Three joints of an exoskeleton's left leg each need a cover over motor and electronics, 60 a year, safe against clothing and crutches. Heights run outward along the joint's axis from the inner face of a fixed ring, 92 mm across and 16 high; y points up its arm, x to the rear. The arm is 10 mm thick and 60 wide up to y = 58. It has M3 threads at x = ±24, y = 52; a third enters the ring radially at the bottom, at height 8. A guard turns just below height 0. Inside stand a housing 88 mm across to height 25, flanges of 76 to 54, a motor of 54 to 90, and a round board of 54 whose screw heads end at 100. Sensor wires cross the arm near y = 50, up to height 18. Two M12 cable sockets, put in from inside, face outward, one above the axis and one behind it. Each has a hexagon of 14 mm across flats, 3 thick, with a 4 mm tail.

The contents narrow outward, so the cover does too: a barrel of 106 mm, then a cone from height 39 to a 52 mm cap at 109. The edges at both ends of the cone are rounded so that clothing slides off.

The upper rear quarter of the cone is cut back to a shelf at height 57. It carries both sockets, so plugs stand beside the cone and not on top of the cap. The shelf is 3 mm thick. Hexagonal pockets under it stop the sockets from turning while their nuts are tightened outside. Clothing would catch on sharp edges at the shelf's rim, at the cut above it and at the barrel's outer edge at height 0, so all of them are rounded to 1 mm. At both ends the shelf runs 5.6 mm past the cut, so that the two rounds don't meet in a sharp corner.

A hump 28 mm wide gives the sensor wires room over the arm. Two lugs beside it take M3 screws into the arm, and the third screw has its seat at the bottom, in a counterbore only 0.5 mm deep, so that a button head of 1.65 mm stands 1.15 mm proud. Three inner pads centre the barrel on the ring.

The pads, which a plain core couldn't pass on its way out, and the screw hole in the barrel's side would need a mould with slides. At 60 a year the cover is printed in PA12 and painted.

The model, in FreeCAD:

```python
"""Left joint cover. Its z = 0 lies 11 mm inward of the fixed ring's inner face, so a height in the text is z less 11."""

import math
import FreeCAD as App
import Part
from FreeCAD import Vector

CLEAR = {2.5: 2.7, 3: 3.4, 4: 4.5, 5: 5.5, 6: 6.6, 8: 9}
LEAD_IN = 0.5
ARM_T = 10
STEP = ARM_T + 1  # z of the inner face of the fixed ring and its arm
NECK_Z = STEP + ARM_T
RING_D, RING_Z = 92, 27
SHOULDER_W, SHOULDER_Y = 60, 58
COVER_D, CAP_D, CREASE_Z, COVER_TOP, COVER_WALL = 106, 52, 50, 120, 2
SHELF_Z, SHELF_T, SCOOP_R, SOCKET_R, SOCKET_AT = 68, 3, 33, 43, (90, -10)
SHELF_PAST, CUT_PAST, EDGE_ROUND = 15, 3, 1  # degrees past the sockets at which the round ends of the shelf and of the cut above it have their centres; the round against clothing
LUG_X = 24
LUG_Y = 52
LUG_D = 11
LUG_H = 7
CHIN_Z = 19
HUMP_W, HUMP_Y, HUMP_Z, HUMP_ROUND = 28, 61, 42, 4
CAP_ROUND, CAP_SEAM_D, CAP_SEAM_W, CAP_SEAM_DEEP, LUG_ROUND = 1, 48, 0.8, 0.4, 1.5
SOCKET_D = 12
BATTERY_SOCKET_D = 17
SOCKET_PLAY = 0.3
FLANGE_T = 3
SOCKET_AF = {SOCKET_D: 14, BATTERY_SOCKET_D: 19}
PLUG_TURN = 100
ORIGIN, Z_AXIS = Vector(0, 0, 0), Vector(0, 0, 1)


def polar(radius, angle):
    return radius * math.cos(math.radians(angle)), radius * math.sin(math.radians(angle))


LUGS = [(-LUG_X, LUG_Y), (LUG_X, LUG_Y)]


def middle(edge):
    return edge.valueAt((edge.FirstParameter + edge.LastParameter) / 2)


def rounded_face(corners):
    """Face with straight sides between corners, each given as (point, radius)."""
    rounds = []
    for i, (point, radius) in enumerate(corners):
        if not radius:
            rounds.append((point, None, point))
            continue
        back = (corners[i - 1][0] - point).normalize()
        ahead = (corners[(i + 1) % len(corners)][0] - point).normalize()
        half = back.getAngle(ahead) / 2
        reach = radius / math.tan(half)
        inward = (back + ahead).normalize()
        rounds.append((point + back * reach, point + inward * (radius / math.sin(half) - radius), point + ahead * reach))
    edges = []
    for i, (start, mid, end) in enumerate(rounds):
        if mid is not None:
            edges.append(Part.Arc(start, mid, end).toShape())
        edges.append(Part.LineSegment(end, rounds[(i + 1) % len(rounds)][0]).toShape())
    return Part.Face(Part.Wire(edges))


def cover_section(wall):
    """Barrel, cone and cap, so far under the outside."""
    slope = math.atan2(COVER_D - CAP_D, 2 * (COVER_TOP - CREASE_Z))
    crease = (COVER_D / 2 - wall, CREASE_Z - wall * math.tan(slope / 2))
    cap = (CAP_D / 2 - wall * math.tan(math.pi / 4 - slope / 2), COVER_TOP - wall)
    return rounded_face([
        (Vector(0, 0, STEP), 0),
        (Vector(crease[0], 0, STEP), 0),
        (Vector(crease[0], 0, crease[1]), 20 - wall),
        (Vector(cap[0], 0, cap[1]), CAP_ROUND),
        (Vector(0, 0, cap[1]), 0),
    ])


def shelf_outline(radius, width, past, z):
    first, last = SOCKET_AT[1] - past, SOCKET_AT[0] + past
    inner, outer = radius - width / 2, radius + width / 2

    def at(r, angle):
        return Vector(*polar(r, angle), z)

    first_tip = at(radius, first) + Vector(*polar(width / 2, first - 90), 0)
    last_tip = at(radius, last) + Vector(*polar(width / 2, last + 90), 0)
    arcs = [
        Part.Arc(at(outer, first), at(outer, (first + last) / 2), at(outer, last)),
        Part.Arc(at(outer, last), last_tip, at(inner, last)),
        Part.Arc(at(inner, last), at(inner, (first + last) / 2), at(inner, first)),
        Part.Arc(at(inner, first), first_tip, at(outer, first)),
    ]
    return Part.Face(Part.Wire([a.toShape() for a in arcs]))


def make_hump(wall):
    side = HUMP_W / 2 - wall
    flank = rounded_face([
        (Vector(-side, RING_D / 2 - 6, NECK_Z), 0),
        (Vector(-side, HUMP_Y - wall, NECK_Z), 0),
        (Vector(-side, HUMP_Y - wall, HUMP_Z - 8 - wall), 8 - wall),
        (Vector(-side, COVER_D / 2 - 1 - wall, HUMP_Z - wall), 8 - wall),
        (Vector(-side, RING_D / 2 - 6, HUMP_Z - wall), 0),
    ])
    hump = flank.extrude(Vector(2 * side, 0, 0))
    centred = [(e, middle(e)) for e in hump.Edges]
    edges = [e for e, c in centred if abs(abs(c.x) - side) < 0.01 and c.z > NECK_Z + 1 and c.y > RING_D / 2 - 5]
    return hump.makeFillet(HUMP_ROUND - wall, edges)


def make_cover_body(wall):
    """The cover's outside as a solid, or with a wall the room inside it."""
    floor = SHELF_Z - (SHELF_T if wall else 0)
    body = cover_section(wall).rotated(ORIGIN, Z_AXIS, 200).revolve(ORIGIN, Z_AXIS, 360)
    shelf = shelf_outline(SOCKET_R, COVER_D - 2 * SOCKET_R - 2 * wall, SHELF_PAST, HUMP_Z)
    body = body.fuse(shelf.extrude(Vector(0, 0, floor - HUMP_Z))).removeSplitter()
    scoop = shelf_outline(SCOOP_R + 14, 2 * (14 + wall), CUT_PAST, floor)
    body = body.cut(scoop.extrude(Vector(0, 0, COVER_TOP))).removeSplitter()
    if not wall:  # round the shelf's rim and the edge of the cut; straight edges are only seams here
        curved = [(e, middle(e)) for e in body.Edges if not isinstance(e.Curve, Part.Line)]
        rim = [e for e, c in curved if abs(c.z - SHELF_Z) < 0.01 and math.hypot(c.x, c.y) > SCOOP_R + 14]
        cut = [e for e, c in curved if SHELF_Z + 0.01 < c.z < COVER_TOP - 2 * CAP_ROUND]
        body = body.makeFillet(EDGE_ROUND, rim + cut)
    return body.fuse(make_hump(wall)).removeSplitter()


def make_lug(x, y):
    r = LUG_D / 2
    outline = Part.Wire([
        Part.LineSegment(Vector(x + r, y - 6, NECK_Z), Vector(x + r, y, NECK_Z)).toShape(),
        Part.Arc(Vector(x + r, y, NECK_Z), Vector(x, y + r, NECK_Z), Vector(x - r, y, NECK_Z)).toShape(),
        Part.LineSegment(Vector(x - r, y, NECK_Z), Vector(x - r, y - 6, NECK_Z)).toShape(),
        Part.Arc(Vector(x - r, y - 6, NECK_Z), Vector(x, y - 6 - r, NECK_Z), Vector(x + r, y - 6, NECK_Z)).toShape(),
    ])
    lug = Part.Face(outline).extrude(Vector(0, 0, LUG_H))
    return lug.makeFillet(LUG_ROUND, [e for e in lug.Edges if middle(e).z > NECK_Z + LUG_H - 0.01])


def socket_hexagon(size, play=0):
    corner = (SOCKET_AF[size] + play) / 2 / math.cos(math.radians(30))
    points = [Vector(*polar(corner, 30 + 60 * i), 0) for i in range(7)]
    return Part.Face(Part.makePolygon(points))


cover = make_cover_body(0)
for x, y in LUGS:
    cover = cover.fuse(make_lug(x, y))
cover = cover.removeSplitter()

# the seam round the cap
seam_at = Vector(0, 0, COVER_TOP - CAP_SEAM_DEEP)
seam = Part.makeCylinder(CAP_SEAM_D / 2 + CAP_SEAM_W, CAP_SEAM_DEEP, seam_at)
cover = cover.cut(seam.cut(Part.makeCylinder(CAP_SEAM_D / 2, CAP_SEAM_DEEP, seam_at)))

cover = cover.cut(make_cover_body(COVER_WALL))

# pads that centre it on the ring
pad_h = RING_Z - STEP - 2
ring = Part.makeCylinder(RING_D / 2, pad_h, Vector(0, 0, STEP))
for angle in (-90, 30, 150):
    pad = Part.makeBox(7, 10, pad_h, Vector(COVER_D / 2 - 5 - 3.5, -5, STEP))
    cover = cover.fuse(pad.rotated(ORIGIN, Z_AXIS, angle).cut(ring))
cover = cover.removeSplitter()

shoulder = Part.makeBox(SHOULDER_W + 1, SHOULDER_Y, ARM_T, Vector(-(SHOULDER_W + 1) / 2, SHOULDER_Y / 2, STEP))
cover = cover.cut(shoulder).removeSplitter()

# the barrel's outer edge
centred = [(e, middle(e)) for e in cover.Edges]
cover = cover.makeFillet(EDGE_ROUND, [e for e, c in centred if c.z < STEP + 0.01 and math.hypot(c.x, c.y) > COVER_D / 2 - 0.01])

for x, y in LUGS:
    cover = cover.cut(Part.makeCylinder(CLEAR[3] / 2, LUG_H, Vector(x, y, NECK_Z)))

chin = Vector(0, LEAD_IN - COVER_D / 2, CHIN_Z)
cover = cover.cut(Part.makeCylinder(CLEAR[3] / 2, 8, chin, Vector(0, 1, 0)))
cover = cover.cut(Part.makeCylinder(3.2, 2, chin, Vector(0, -1, 0)))

# pockets that hold the sockets against turning
pocket_z = SHELF_Z - SHELF_T - FLANGE_T
hexagon = socket_hexagon(SOCKET_D, SOCKET_PLAY).rotated(ORIGIN, Z_AXIS, PLUG_TURN).extrude(Vector(0, 0, FLANGE_T))
inside = Part.makeCylinder(SOCKET_R - SOCKET_AF[SOCKET_D] / 2 + 1, FLANGE_T, Vector(0, 0, pocket_z))
for a in SOCKET_AT:
    at = Vector(*polar(SOCKET_R, a), pocket_z)
    pocket = Part.makeCylinder(COVER_D / 2 - SOCKET_R - LEAD_IN, FLANGE_T, at)
    cover = cover.fuse(pocket.cut(hexagon.translated(at)).cut(inside))
cover = cover.removeSplitter()

for a in SOCKET_AT:
    cover = cover.cut(Part.makeCylinder((SOCKET_D + SOCKET_PLAY) / 2, SHELF_T, Vector(*polar(SOCKET_R, a), SHELF_Z - SHELF_T)))

result = cover
Part.show(result)
```
